- Carries a heated, RF-live wafer stage in a plasma reactor and brings it the RF current. 12 a year.
- Heights count from the ceramic insulator on which the stem stands.
- Top: the stage's steel underside at 127 mm, to be joined vacuum-tight. It has a centring boss 85.9 mm in diameter and 1.5 mm high.
- Around it: an earthed bore of 95 mm. The gap must be 2.5 mm, so that no plasma burns there.
- Bottom: an O-ring of 3.5 mm cord, 73.5 mm in mean diameter, seals against the insulator's flat face.
- Below, a 36.4 mm hole leads through insulator, cooled floor and washer to −53 mm. A 2 mm copper strap and an M36 x 1.5 nut, 12 mm high, follow.
- A 7 mm heater lead runs down the axis, in air.
- Stage: 11 kg, up to 400 °C. The floor below is kept near 20 °C; no more than about 30 W may come down to it.
- Outside: vacuum, with gases from oxygen and fluorine plasmas.

The difficulty is the heat: 400 °C at the top, a rubber seal at the foot. I turn the stem from 316L, which conducts poorly for a metal, resists the process gases and welds to the steel stage.

The tube is 90 mm outside, which gives the 2.5 mm gap. Its wall is only 2 mm over a length of 115 mm. It conducts 16 × 0.00055 × 380 / 0.115 = 29 W; a 4 mm wall would pass nearly twice that. Air inside strains it little: 0.1 × 44 / 2 = 2.2 MPa.

Foot and spigot are one piece with the tube, so the cold end has no weld. The foot is 12 mm thick. Its recess, 2.6 mm deep, squeezes the O-ring by a quarter before metal meets ceramic.

The air within also lifts the stage, with 0.1 × 4,700 = 470 N against 110 N of weight. The nut must therefore hold it down. The 36 mm spigot runs to −73 mm, 6 mm past the nut, and its 20 mm bore passes the heater lead.

CAD program (build123d, mm):

```python
"""Stage stem."""

from functools import cache
from build123d import *

MIDDLE = ((0, 0),)
UP = (0, 0, 1)
RIGHTWARD = (1, 0, 0)
REARWARD = (0, 1, 0)
WAYS = {"X": RIGHTWARD, "Y": REARWARD, "Z": UP}


def across(axis, level):
    return {"X": Plane.YZ.offset(level), "Y": Plane.XZ.offset(-level), "Z": Plane.XY.offset(level)}[axis]


def disc(d, a, b, at=MIDDLE, axis="Z", inner=0, mode=Mode.ADD):
    with BuildSketch(across(axis, a)) as outline:
        with Locations(*at):
            Circle(d / 2)
            if inner:
                Circle(inner / 2, mode=Mode.SUBTRACT)
    extrude(outline.sketch, b - a, dir=WAYS[axis], mode=mode)


def bore(d, a, b, at=MIDDLE, axis="Z", inner=0):
    disc(d, a, b, at, axis, inner, Mode.SUBTRACT)


def turned(profile, at=Location(), mode=Mode.ADD):
    """Revolves a closed profile of (radius, height) about the z axis of "at"; a third number chamfers that corner."""
    with BuildSketch(Plane.XZ) as section:
        Polygon(*(p[:2] for p in profile), align=None)
        for r, z, size in (p for p in profile if len(p) > 2):
            chamfer(section.vertices().sort_by_distance((r, z))[0], size)
    revolve(at * section.sketch, Axis.Z.located(at), mode=mode)


GROOVE_DEPTH = 0.75
CORD = 3.5
STAGE_V = 93
STAGE_PLATE_T = 15
STAGE_BASE_T = 10
STAGE_STEM_D = 90
STAGE_FOOT = STAGE_V - STAGE_PLATE_T - STAGE_BASE_T
WELL_H = 100
WELL_FLOOR = 26
INSULATOR_T = 15
WASHER_T = 12
STRAP_T = 2
SPIGOT_D = 36
STEM_SEAL = 73.5
SEAL_RECESS = (STEM_SEAL + 1.15 * CORD, GROOVE_DEPTH * CORD)  # the air within presses the O-ring against the recess's outer wall
STEM_V = WELL_FLOOR + INSULATOR_T - WELL_H
STRAP_V = -WELL_H - WASHER_T - STRAP_T
SPIGOT_THREAD = (STRAP_V - STEM_V + 1, STRAP_V - STEM_V - 18)


@cache
def make_stage_stem():
    r, top, end = STAGE_STEM_D / 2, STAGE_FOOT - STEM_V, SPIGOT_THREAD[1]
    with BuildPart() as stem:  # its thin wall keeps the heat from the O-ring
        turned([(10, end), (SPIGOT_D / 2, end, 1.2), (SPIGOT_D / 2, 0), (r, 0, 1), (r, top), (r - 2, top), (r - 2, 12, 2), (10, 12)])
        bore(SEAL_RECESS[0], 0, SEAL_RECESS[1], inner=SPIGOT_D + 2)
    return stem.part


result = make_stage_stem()
```
